Two cheeks on the front of a drone carry its tilting camera head between them; this is the one on the craft's right.

Datum: the tilt axis and the craft's centre plane; x counts outward to the right.

- Head: side face at x = 9, with a 3.6 mm trunnion that ends at x = 13.7 and turns 95°.
- Body: an ear whose face lies 12.1 behind the axis, leaning 0.6°. A 1.7 x 6 screw comes through it at x = 19.6, 3.5 below the axis, and reaches 4.7 past the face. Below it the ear has a 1.9 wide slot, with a side entry whose ceiling is 6.25 below the axis.
- A drive link, its outer face at x = 10.5, runs fore and aft 3.4 to 5 below the axis. Its pegs must not slip out toward the cheek.
- Link force up to 6 N.
- A lamp housing lies 9.7 above the axis.
- Dark colour; 200,000 a year.

With only one screw in reach, the cheek needs something else to stop it turning. A 1.85 mm key slides into the ear's slot from the side and bears on the slot's inner wall, 3.8 mm below the screw. Turning the other way is left to the screw's grip. The screw bites 4.7 mm into a 1.35 mm pilot.

I mould it in dark ABS as a hollow shell of 1.1 mm wall between x = 17 and 23.3, with a 2 mm rounded outer edge. The trunnion ends well short of that, so a stepped drum reaches inward to x = 10.8. It carries a 3.72 mm bearing, which leaves 0.12 mm of play.

A finger also reaches inward behind the axis and stops at x = 10.7, 0.2 mm from the link. The link passes it at every tilt angle, so its pegs stay in their holes without clips. The top is a curve that ends 6.9 mm above the axis, below the lamp housing.

CAD program (build123d, mm):

```python
"""Right cheek. Its finger keeps the link's pegs in their holes.

About the tilt axis and the craft's centre plane. X points to the craft's left, so this cheek lies at negative x; Y points to the tail, Z up.
"""

import math
from functools import cache
from build123d import *

WALL = 0.95
DRAFT = 0.6
PLAY = 0.2
BIG_PILOT = 1.35
BIG_CLEAR = 1.9
BELLY = 9.8
FRONT = -52.8
LIFT = 0.03  # the gap between the trunnion's end and the bottom of its bearing
TILT_Y = -65
TILT_Z = 23.5
JOURNAL_D = 3.6
JOURNAL_END = 13.7
CHEEK_X, CHEEK_R, CHEEK_EDGE, CHEEK_NICK, DRUM_STEPS = (17, 23.3), 7.3, 2, 160, ((6.8, 14.8), (6.2, 12.9), (5.6, 10.8))
CHEEK_SCREW, CHEEK_KEY_Z = (19.6, 20), 16.2
JOURNAL_PLAY = 0.12
LINK_X = -9.3
LINK_T = 1.2
CUT = Mode.SUBTRACT


def tan(degrees):
    return math.tan(math.radians(degrees))


def polar(r, degrees, centre=(0, 0)):
    return centre[0] + r * math.cos(math.radians(degrees)), centre[1] + r * math.sin(math.radians(degrees))


def rect(u0, u1, v0, v1, r=0):
    return [(u0, v0, r), (u1, v0, r), (u1, v1, r), (u0, v1, r)]


def centred(w, h, at=(0, 0), r=0):
    return rect(at[0] - w / 2, at[0] + w / 2, at[1] - h / 2, at[1] + h / 2, r)


def corners(points):
    """Each corner of an outline of (u, v) or (u, v, radius), with the directions of the sides that meet there."""
    spots = [Vector(p[0], p[1]) for p in points]
    for k, p in enumerate(spots):
        yield p, (p - spots[k - 1]).normalized(), (spots[(k + 1) % len(spots)] - p).normalized(), points[k][2] if len(points[k]) > 2 else 0


def inset(points, d):
    """The outline moved inward by d, its radii following."""
    sense = math.copysign(1, sum(p[0] * q[1] - p[1] * q[0] for p, q in zip(points, [*points[1:], points[0]])))
    out = []
    for p, a, b, r in corners(points):
        q = p + Vector(-a.Y - b.Y, a.X + b.X) * (sense * d / (1 + a.dot(b)))
        out.append((q.X, q.Y, r and max(r - d * math.copysign(1, sense * a.cross(b).Z), 0.2)))
    return out


def spot(axis, u, v, w):
    return {"x": Vector(w, u, v), "y": Vector(u, w, v), "z": Vector(u, v, w)}[axis]


def contour(points, w, axis="z", blend=False):
    """A closed outline across an axis at w. Corners are rounded by their radius, or with blend eased over that length."""
    ends = []
    for p, a, b, r in corners(points):
        turn = math.acos(max(-1, min(1, a.dot(b))))
        back = r if blend else r * math.tan(turn / 2)
        middle = p if blend or not r else p + (b - a).normalized() * (r / math.cos(turn / 2) - r)
        ends.append([spot(axis, q.X, q.Y, w) for q in (p - a * back, middle, p + b * back)])
    edges = []
    for (a, m, b), following in zip(ends, [*ends[1:], ends[0]]):
        if a != b:
            edges.append(Edge.make_bezier(a, m, b) if blend else Edge.make_three_point_arc(a, m, b))
        edges.append(Edge.make_line(b, following[0]))
    return Wire(edges)


def prism(points, w0, w1, draft=0, axis="z"):
    """An outline at w0 extruded to w1; it narrows by the draft, or widens if that is negative."""
    if not draft:
        return Solid.extrude(Face(contour(points, w0, axis)), spot(axis, 0, 0, w1 - w0))
    return Solid.make_loft([contour(points, w0, axis), contour(inset(points, abs(w1 - w0) * tan(draft)), w1, axis)], ruled=True)


def post(at, w0, w1, d, draft=0, axis="z"):
    """A round of diameter d at w0 that runs to w1, narrowing by the draft."""
    base = Plane(spot(axis, *at, w0), z_dir=spot(axis, 0, 0, w1 - w0))
    height = abs(w1 - w0)
    return Solid.make_cone(d / 2, d / 2 - height * tan(draft), height, base) if draft else Solid.make_cylinder(d / 2, height, base)


def spun(profile, at=(0, 0), axis="z"):
    """A profile of (radius, w) revolved about an axis through at."""
    frame = Plane(spot(axis, *at, 0), z_dir=spot(axis, 0, 0, 1))
    return Solid.revolve(Face(contour(profile, 0, "y")), 360, Axis.Z).moved(frame.location)


def pilot(at, mouth, bottom, d, axis="z", draft=DRAFT):
    """A cored hole with a lead-in at its mouth; only a deep one is drafted."""
    way, r = math.copysign(1, bottom - mouth), d / 2
    taper = abs(bottom - mouth) * tan(draft) * (abs(bottom - mouth) > 3.3)
    return spun([(0, mouth), (r + 0.2, mouth), (r, mouth + 0.3 * way), (r - taper, bottom), (0, bottom)], at, axis)


def front_face(z):
    return FRONT - (z - BELLY) * tan(DRAFT)


def cheek_outline():
    back = lambda z: (front_face(TILT_Z + z) - TILT_Y, z)
    return [(-CHEEK_R, CHEEK_R + 0.6, CHEEK_R), (-CHEEK_R, -9.6, 4.5), (back(-12.5)[0] + 1, -12.9), (back(5)[0] + 1, 5.2)], back


def cheek_form(wall=0):
    """The left cheek with its round outer edge, or the room a wall inside it."""
    outline, back = cheek_outline()
    inner, outer = CHEEK_X
    rows = [(inner, wall), *((outer - CHEEK_EDGE + rise, CHEEK_EDGE + 0.1 - out) for out, rise in (polar(CHEEK_EDGE - wall, 22.5 * k) for k in range(5)))]
    sections = []
    for x, d in rows:
        section = inset(outline, d)
        rear = [(back(z)[0] + (0.5 if not wall else -wall - 0.2 * (d - wall) - (x - inner) * tan(DRAFT)), z) for _, z, _ in section[2:]]
        sections.append(contour([*section[:2], *rear], x, "x"))
    return Solid.make_loft(sections, ruled=True)


@cache
def make_left_cheek():
    """About the tilt axis."""
    outline, back = cheek_outline()
    inner, outer = CHEEK_X
    screw = (CHEEK_SCREW[0], CHEEK_SCREW[1] - TILT_Z)
    seat = back(screw[1])[0]
    with BuildPart() as cheek:
        add(cheek_form())
        add(prism([back(-14), (20, -14), (20, 9), back(9)], 0, 30, axis="x"), mode=CUT)
        add(cheek_form(1.1), mode=CUT)
        # Stepped drum with the trunnion's bearing in it
        starts = [outer - 1, *(end for _, end in DRUM_STEPS)]
        steps = [p for (r, end), start in zip(DRUM_STEPS, starts) for p in ((r + (start - end) * tan(0.8), start), (r, end, 0.3))]
        add(spun([(4.35, outer - 1), *steps, (4.5, steps[-1][1])], axis="x") & (cheek_form(0.5) + prism(centred(20, 20), 0, outer - CHEEK_EDGE - 0.2, axis="x")))
        add(post((0, 0), steps[-1][1], outer - 0.5, JOURNAL_D + 2.2, -DRAFT, "x"))
        add([pilot((0, 0), steps[-1][1], JOURNAL_END + LIFT, JOURNAL_D + JOURNAL_PLAY, "x"), post((0, 0), JOURNAL_END, outer - WALL, 2.4, DRAFT, "x")], mode=CUT)
        add(post(polar(CHEEK_R - 0.3, CHEEK_NICK), outer - 1.9, outer + 1, 3, -2, "x"), mode=CUT)
        # Screw boss, and the key that slides into the notch in the body's ear
        add(prism(rect(5, seat - 0.5, screw[1] - 1.7, screw[1] + 1.7), inner, outer - 0.8, -DRAFT, "x"))
        add(pilot(screw, seat + 0.02, seat - 5.4, BIG_PILOT, "y"), mode=CUT)
        add(prism(centred(BIG_CLEAR - 0.05, 2, (screw[0], CHEEK_KEY_Z - TILT_Z), 0.3), seat - 0.5, seat + 1, axis="y"))
    return cheek.part


y = front_face(TILT_Z) - TILT_Y - 1.2
with BuildPart() as cheek:
    add(mirror(make_left_cheek(), Plane.YZ, mode=Mode.PRIVATE))
    add(prism(rect(y - 1.6, y, CHEEK_SCREW[1] - TILT_Z - 1.6, CHEEK_SCREW[1] - TILT_Z + 1.6), -CHEEK_X[0] - 0.2, LINK_X - LINK_T - PLAY, DRAFT, "x"))

result = cheek.part
```
